The brush roller of a floor robot turns in an arched hood that is open at its right end. This part closes that end and carries the roller's drive. Places are from the roller's axis; depths run outward from the hood's end.

- Hood: outer radius 22, legs down to 12.5 below the axis. The roller's guard clips on under them, and its frame runs on under the first 2 mm of this part. 2.2 mm screws at (-10.4, 22.4) and (24.4, -10.0), forward and up.
- The roller's gear, of tip radius 9.6, runs in a 688 bearing (16 × 8 × 5), 1 to 6 deep.
- A fixed 3 mm countershaft stands 13.3 away, 50° above forward. It is held by a knurl, 3.09 across and 0.7 to 5.7 deep. Its pulley has a radius of 12.5.
- The motor is 30 further on that line, on the hood's side. It has a 10 mm boss and two M2.5 holes 16 apart, square to the line. The belt, 110 long, has no tensioner.
- Gears and belt reach 16.4 deep; a separate cover closes them in. A wall stands 20.5 out.
- A jam puts 27 N on the gear teeth.
- 50,000 a year.

Bearing, countershaft and motor must keep their distances, because the belt cannot be tightened. One moulding therefore holds all three. Acetal bears the strain of a pressed bearing and pin without cracking. Over the years it relaxes by over half, which still leaves the bearing a grip of about 60 N (3.1 MPa × 251 mm² × a friction of 0.2 × 0.4).

A 2 mm floor closes the arch and takes the motor's screws. A 1.8 mm wall rises 16.7 mm round the gears and the belt, 0.8 mm clear of the large pulley, and ends in a rim for the cover. Two bosses beside the belt take the cover's screws; they are cored from behind, against sink marks. Under the bearing, a round wall would reach 12.7 mm below the axis, and so 0.2 mm into the guard's frame. Its underside is therefore flattened there to 12.5 mm; with draft, that leaves 1.4 mm of wall at the rim.

The bearing's seat needs 0.09 mm of press. Acetal shrinks by about 2%, or 0.3 mm on 16 mm, and not evenly beside such one-sided walls; the bearing's thin ring would take on the seat's shape. The seat is therefore moulded at 15.4 mm, then drilled and reamed to 15.91. A 1 mm ledge behind it stops the bearing. The countershaft is pressed into a hole 6 mm deep.

The part in build123d (millimetres):

```python
"""Drive case. Closes the hood's right end and holds motor, belt and gears; about the roller's axis."""

from math import acos, atan2, cos, degrees, hypot, radians, sin, tan
from build123d import *

DRAFT, STEEP = 0.6, 1.0  # on tall walls, and on small bosses and cores
WALL = 2.0
THIN = 1.8
SMALL_PILOT = 1.75
SMALL_CLEAR = 2.5
COARSE = 0.7
PINION_T = 12
ROLLER_GEAR_T = 26
AXLE_D = 3.0
TIGHT = 0.09
Y_ROLLER = -10.0
R_ROLLER = 19.0
R_HOOD = 22.0
Z_HOOD = 6.5
DRIVE_ANGLE = 50.0
BELT_SPAN = 30.0
U_COUNTER = COARSE * (PINION_T + ROLLER_GEAR_T) / 2
W_DRIVE_RIM = 16.7
ROLLER_MOTOR_HOLES = 16.0
HOOD_SCREWS = ((-10.4, 22.4), (24.4, -10.0))  # from the roller's axis


def polar(r, angle, centre=(0, 0)):
    return centre[0] + r * cos(radians(angle)), centre[1] + r * sin(radians(angle))


def rect(x0, x1, y0, y1, r=0.0):
    with BuildSketch() as sketch:
        with Locations(((x0 + x1) / 2, (y0 + y1) / 2)):
            RectangleRounded(abs(x1 - x0), abs(y1 - y0), r) if r else Rectangle(abs(x1 - x0), abs(y1 - y0))
    return sketch.sketch


def discs(r, *centres):
    with BuildSketch() as sketch:
        with Locations(*centres or [(0, 0)]):
            Circle(r)
    return sketch.sketch


def outline(points, r=0.0):
    points = list(points)
    if sum(a[0] * b[1] - a[1] * b[0] for a, b in zip(points, points[1:] + points[:1])) < 0:
        points.reverse()
    with BuildSketch() as sketch:
        Polygon(*points, align=None)
        if r:
            fillet(sketch.vertices(), r)
    return sketch.sketch


def link(a, ra, b, rb):
    """Two circles and the tangents between them."""
    way, span = degrees(atan2(b[1] - a[1], b[0] - a[0])), hypot(b[0] - a[0], b[1] - a[1])
    spread = degrees(acos((ra - rb) / span))
    with BuildSketch() as sketch:
        with BuildLine():
            ThreePointArc(polar(ra, way + spread, a), polar(ra, way + 180, a), polar(ra, way - spread, a))
            Line(polar(ra, way - spread, a), polar(rb, way - spread, b))
            ThreePointArc(polar(rb, way - spread, b), polar(rb, way, b), polar(rb, way + spread, b))
            Line(polar(rb, way + spread, b), polar(ra, way + spread, a))
        make_face()
    return sketch.sketch


def prism(sketch, z0, z1, draft=DRAFT, plane=Plane.XY):
    """Solids that have the outline of a sketch, or of several, at z0 and narrow by the draft on their way to z1."""
    solids, way = [], Vector(0, 0, 1 if z1 > z0 else -1)
    for face in [face for one in (sketch if isinstance(sketch, list) else [sketch]) for face in one.faces()]:
        solid = Solid.extrude(Pos(Z=z0) * face, (0, 0, z1 - z0))
        if draft:
            sides = [f for f in solid.faces() if abs(f.normal_at().Z) < 0.5]
            solid = solid.draft(sides, Plane((0, 0, z0), z_dir=way), draft)
        solids.append(plane * solid)
    return Part() + solids


def spun(profile, at=(0, 0)):
    """A profile of (radius, height) revolved about an upright axis."""
    return Part() + Pos(*at) * Solid.revolve(Plane.XZ * outline(profile).face(), 360, Axis.Z)


def pad(sketch, z0, z1, draft=DRAFT, plane=Plane.XY):
    add(prism(sketch, z0, z1, draft, plane))


def pocket(sketch, z0, z1, draft=DRAFT, plane=Plane.XY):
    add(prism(sketch, z0, z1, draft, plane), mode=Mode.SUBTRACT)


def block(sketch, z0, z1, plane=Plane.XY):
    pad(sketch, z0, z1, 0, plane)


def holes(d, centres, z0, z1, plane=Plane.XY):
    pocket(discs(d / 2, *centres), z0, z1, 0, plane)


def pilots(d, centres, mouth, floor):
    """Cored holes for thread-forming screws."""
    pocket(discs(d / 2 + 0.05, *centres), mouth, floor)


ROLLER = (Y_ROLLER, R_ROLLER)
COUNTERSHAFT, ROLLER_MOTOR = polar(U_COUNTER, DRIVE_ANGLE), polar(U_COUNTER + BELT_SPAN, DRIVE_ANGLE)
ROLLER_MOTOR_SCREWS = [polar(ROLLER_MOTOR_HOLES / 2, DRIVE_ANGLE + side * 90, ROLLER_MOTOR) for side in (1, -1)]
DRIVE_SCREWS = [polar(15.8, DRIVE_ANGLE + side * 90, polar(U_COUNTER + 15, DRIVE_ANGLE)) for side in (1, -1)]


def hood_section(r, centre=ROLLER):
    """An arch over the roller whose legs flare by 2 deg."""
    foot = r / cos(radians(2)) + (R_ROLLER - Z_HOOD) * tan(radians(2))
    (y, z), bottom = centre, centre[1] - R_ROLLER + Z_HOOD
    with BuildSketch() as sketch:
        with BuildLine():
            ThreePointArc(polar(r, 2, centre), (y, z + r), polar(r, 178, centre))
            Polyline(polar(r, 178, centre), (y - foot, bottom), (y + foot, bottom), polar(r, 2, centre))
        make_face()
    return sketch.sketch


def drive_room(extra=0.0):
    return link((0, 0), 10.9 + extra, COUNTERSHAFT, 13.3 + extra) + link(COUNTERSHAFT, 13.3 + extra, ROLLER_MOTOR, 11.6 + extra)


def drive_plan():
    return drive_room(THIN) + link(DRIVE_SCREWS[0], 2.7, DRIVE_SCREWS[1], 2.7)


reamed = True

with BuildPart() as part:
    block(hood_section(R_HOOD, (0, 0)) + link((0, 0), 8, HOOD_SCREWS[0], 2.8) + (link((8, HOOD_SCREWS[1][1]), 2.8, HOOD_SCREWS[1], 2.8) & rect(0, 40, Z_HOOD - R_ROLLER, 0)), 0, WALL)
    add(prism(drive_plan(), 0, W_DRIVE_RIM) & prism(rect(-50, 50, Z_HOOD - R_ROLLER, 50), 0, W_DRIVE_RIM))  # flat below, over the guard's frame
    pocket(drive_room(), W_DRIVE_RIM, WALL)
    pad(discs(10) + discs(2.4, COUNTERSHAFT), WALL, 6, STEEP)
    seat = (16 - TIGHT if reamed else 15.4) / 2  # of the 688 bearing; it ends in a drill's point
    add(spun([(0, 0), (7, 0), (7, 1 - (seat - 7) * 0.6), (seat, 1), (seat, 6), (0, 6)]), mode=Mode.SUBTRACT)
    holes(AXLE_D, [COUNTERSHAFT], 0, 6)
    holes(10.4, [ROLLER_MOTOR], 0, WALL)
    holes(2.8, ROLLER_MOTOR_SCREWS, 0, WALL)
    holes(SMALL_CLEAR, HOOD_SCREWS, 0, WALL)
    pilots(SMALL_PILOT, DRIVE_SCREWS, W_DRIVE_RIM, 9)
    pocket(discs(1.4, *DRIVE_SCREWS), 0, 10, STEEP)

result = part.part
```
